At the end away from the motor, a ball screw turns in a small bearing, 19 mm across and 6 mm wide, that must slide lengthwise with heat and may need the cover shifted up to 0.3 mm off centre on its screws, errors of the threads and holes included; the cover that holds it has to follow the bearing. From the screw axis in the joint face, the screw's tail reaches 8.1 mm outward, the profile, 60 mm wide, runs from 49.5 mm below to 15.5 mm above and has M4 threads at (±11, −41.5) and (±24.75, +10), and a push-in buffer 4 mm long must present its face 21 mm inward at (0, −16.9), taking up to 1,550 N in slow homing, its support passing between a nut flange 12.5 mm and a rail 21.3 mm below the axis. A steel seal strip, 42 mm wide and 0.1 mm thick, with a pull tab 10 mm wide that ends 11 mm outward, arrives 15.4 mm above the axis and must be pulled taut and clamped under a bar 42 × 8 × 1.5 mm from outside with the cover in place; 3,000 covers a year, 0 to 60 °C.

There are no dowels. Holes of 4.8 mm let the cover float 0.4 mm each way on its M4 screws, more than the 0.3 mm asked, until the bearing has centred it.

The blind bore is 9.5 mm deep, which clears the screw's tail and leaves a 2.5 mm wall in a 12 mm cover. The part is gravity die-cast in A356, with the joint face, post, bearing bore, holes, strip slot and window machined.

The buffer's post is 7.5 mm across in a gap of 8.8 mm. That leaves 0.65 mm each side, and 0.25 mm if the cover sits at the limit of its float.

The strip enters a slot 45 mm wide, 2 mm high and 8.3 mm deep. A window of 16 × 6 mm in the outer face breaks into it, so pliers can pull the strip and the bar can be pushed out. Two M3 set screws from above press the bar down.

CAD program (CadQuery, mm):

```python
"""End cover."""

import math
import cadquery as cq

AXIS_Z = 49.5
LEAD_IN = 0.3
HEIGHT = 65
COVER_SCREWS = [(side * y, z) for y, z in ((11, 8), (24.75, 59.5)) for side in (-1, 1)]
COVER_W, COVER_BOTTOM, COVER_DRAFT = 61, 1, 1
COVER_BEVEL_IN, COVER_BEVEL_DOWN, COVER_CORNER_R = 2.2, 6.5, 1.6
COVER_EDGE, COVER_BORE_D = 0.6, 9
END_T, END_TOP, END_PARTING, END_BORE_DEEP = 12, 70.5, 1, 5
END_TOP_R, END_BOTTOM_R = 5, 8
END_CLEAR = 4.8  # the end cover floats on its screws until the nut has centred its bearing
POCKET_W, POCKET_H, POCKET_R, POCKET_DRAFT = 16, 17, 4, 3
POCKETS = [(side * 16.5, 22.5 - AXIS_Z) for side in (-1, 1)]
END_POCKET_DEEP = 7
BUFFER_STEM_L = 5
BUFFER_HOLE_D = 3.6
BUFFER_Z, POST_D, POST_L = 32.6, 7.5, 17  # the post passes between the rail and the nut's flange
FLOATING_BEARING = (8, 19, 6, 11.5)
FLOATING_BORE_DEEP = 9.5
STRIP_T = 0.1
STRIP_Z = HEIGHT - STRIP_T
STRIP_MOUTH_W, STRIP_MOUTH_DEEP, STRIP_SLOT_H, STRIP_LEAD_IN = 54, 1.6, 2, 0.4
STRIP_SLOT_W, STRIP_SLOT_DEEP = 45, 8.3
WINDOW_W, WINDOW_H, WINDOW_Z, WINDOW_DEEP = 16, 6, 65.4, 4.5  # in the outer face, for pliers
SET_SCREW_PITCH, SET_SCREW_Z = 24, 3.2


def rounded_polygon(corners):
    """A sketch through the corners (x, y, radius), each rounded to its own radius."""
    points = [(x, y) for x, y, _ in corners]
    sketch = cq.Sketch().polygon(points + points[:1])
    for x, y, radius in corners:
        if radius:
            sketch = sketch.reset().vertices(cq.selectors.NearestToPointSelector((x, y, 0))).fillet(radius)
    return sketch.reset()


def both_sides(half):
    """The corners of a symmetric outline, from those of its right half."""
    return half + [(-x, y, r) for x, y, r in reversed(half)]


def seat(diameter, depth, mouth=None):
    """The cutter of a blind hole with a lead-in chamfer, going up from the origin."""
    mouth = mouth or diameter + 2 * LEAD_IN
    return (
        cq.Workplane("XZ")
        .polyline([(0, 0), (mouth / 2, 0), (diameter / 2, (mouth - diameter) / 2), (diameter / 2, depth), (0, depth)])
        .close()
        .revolve(360, (0, 0), (0, 1))
    )


def on_cover(places):
    return [(y, z - AXIS_Z) for y, z in places]


def cover_outline(top):
    side, top = COVER_W / 2, top - AXIS_Z
    return both_sides([(side, COVER_BOTTOM - AXIS_Z, COVER_CORNER_R), (side, top - COVER_BEVEL_DOWN, 8), (side - COVER_BEVEL_IN, top, COVER_CORNER_R)])


def cover_casting(thickness, top, parting, pocket_deep, flank):
    """The cover's body as cast: drafted from the parting, cut to a flank outline, and cored with two pockets."""
    outline = rounded_polygon(cover_outline(top))
    inner = (
        cq.Workplane("XY", origin=(0, 0, parting))
        .placeSketch(outline)
        .extrude(-parting, taper=math.degrees(math.atan(0.4 / parting)))
    )
    outer = (
        cq.Workplane("XY", origin=(0, 0, parting))
        .placeSketch(outline)
        .extrude(thickness - parting - COVER_EDGE, taper=COVER_DRAFT)
        .faces(">Z").wires().toPending()
        .extrude(COVER_EDGE, taper=45)
    )
    side_view = cq.Workplane("YZ").placeSketch(rounded_polygon(flank)).extrude(COVER_W, both=True)
    pockets = (
        cq.Workplane("XY")
        .pushPoints(POCKETS)
        .placeSketch(cq.Sketch().rect(POCKET_W, POCKET_H).vertices().fillet(POCKET_R).reset())
        .extrude(pocket_deep, taper=POCKET_DRAFT)
        .faces(">Z").edges().fillet(2)
    )
    return inner.union(outer).intersect(side_view).cut(pockets)


def end_cover_casting():
    top, bottom = END_TOP - AXIS_Z, COVER_BOTTOM - AXIS_Z
    flank = [(bottom - 0.2, 0, 0), (top + 0.2, 0, 0), (top - 0.3, END_T, END_TOP_R), (bottom + 0.3, END_T, END_BOTTOM_R)]
    return cover_casting(END_T, END_TOP, END_PARTING, END_POCKET_DEEP, flank)


def cover_blank(casting, thickness, clear, bore_deep):
    """The casting with the buffer's post and the screw holes."""
    post_y = BUFFER_Z - AXIS_Z
    post = cq.Workplane("XY", origin=(0, post_y, 0)).circle(POST_D / 2).extrude(-POST_L)
    return (
        casting.union(post)
        .cut(seat(BUFFER_HOLE_D, BUFFER_STEM_L + 1).translate((0, post_y, -POST_L)))
        .copyWorkplane(cq.Workplane("XY", origin=(0, 0, thickness)))
        .pushPoints(on_cover(COVER_SCREWS))
        .cboreHole(clear, COVER_BORE_D, bore_deep, thickness)
    )


blank = cover_blank(end_cover_casting(), END_T, END_CLEAR, END_BORE_DEEP)
slot_y = STRIP_Z + STRIP_SLOT_H / 2 - AXIS_Z
cover = blank.cut(seat(FLOATING_BEARING[1], FLOATING_BORE_DEEP, FLOATING_BEARING[1] + 1))
for width, deep in ((STRIP_SLOT_W, STRIP_SLOT_DEEP), (STRIP_MOUTH_W, STRIP_MOUTH_DEEP)):
    cover = cover.cut(cq.Workplane("XY", origin=(0, slot_y, 0)).slot2D(width, STRIP_SLOT_H).extrude(deep))
cover = cover.edges(
    cq.selectors.BoxSelector(
        (-STRIP_MOUTH_W / 2 - 0.01, slot_y - STRIP_SLOT_H, -0.01),
        (STRIP_MOUTH_W / 2 + 0.01, slot_y + STRIP_SLOT_H, 0.01),
    )
).chamfer(STRIP_LEAD_IN)
window = (
    cq.Workplane("XY", origin=(0, WINDOW_Z - AXIS_Z, END_T))
    .slot2D(WINDOW_W, WINDOW_H)
    .extrude(-WINDOW_DEEP)
)
cover = (
    cover.cut(window)
    .copyWorkplane(cq.Workplane(cq.Plane(origin=(0, END_TOP - AXIS_Z, SET_SCREW_Z), xDir=(1, 0, 0), normal=(0, 1, 0))))
    .rarray(SET_SCREW_PITCH, 1, 2, 1)
    .hole(3, END_TOP - AXIS_Z - slot_y)
)

result = cover
```
